A small control card stands upright on the main board of a power supply. This part joins the two, electrically and mechanically.

- 16 connections. Two of them, next to each other, float at up to 393 V and need 4 mm of clear distance from the other pins.
- Card: 41 mm wide, 1.6 mm thick, standing on the main board. Its near face is 2.5 mm from the row of holes in the main board.
- The connections enter the card 4 mm above the main board.
- Main board: 1.6 mm thick, soldered from below.
- Signal currents only; the part also holds the card upright.
- 200,000 a year, from a catalogue if possible.

A stock right-angle pin header does this: the pins go down into the main board and turn at 4 mm to enter the card. They end 1 mm beyond its far face, enough to solder.

Sixteen pins and the high-voltage gap must fit in one row. At 2.54 mm pitch one empty place would make the gap, but the 17 places take 43.2 mm, wider than the card. At 2 mm, 18 places take 36 mm and fit.

The pins are 0.7 mm across, so neighbours are 1.3 mm apart. Leaving out one pin beside the floating pair would give 3.3 mm, which is too little. I leave out two, which gives 5.3 mm.

The body is a 2 × 2 mm bar along the row. With 16 soldered pins over 34 mm, the card needs no other support.

The part in CadQuery (millimetres):

```python
"""Card header."""

import cadquery as cq

BOARD_T = 1.6
LEAD_L = BOARD_T + 1.4
CARD_Y = 20
CARD_T = 1.6
HEADER_Y, HEADER_RISE, HEADER_PITCH, HEADER_WAYS = 17.5, 4, 2, 18
HEADER_PINS = [(k - (HEADER_WAYS - 1) / 2) * HEADER_PITCH for k in range(HEADER_WAYS) if k not in (14, 15)]  # two are left out for creepage

d = 0.7
pins = (
    cq.Workplane("XY")
    .workplane(offset=-LEAD_L)
    .pushPoints([(x, 0) for x in HEADER_PINS])
    .circle(d / 2)
    .extrude(LEAD_L + HEADER_RISE + d)
)
card_pins = (
    cq.Workplane("XZ")
    .pushPoints([(x, HEADER_RISE) for x in HEADER_PINS])
    .circle(d / 2 - 0.02)
    .extrude(HEADER_Y - CARD_Y - CARD_T - 1)
)
header = (
    cq.Workplane("XY")
    .box(HEADER_WAYS * HEADER_PITCH, HEADER_PITCH, HEADER_PITCH, centered=(True, True, False))
    .union(pins)
    .union(card_pins)
)

result = header
```
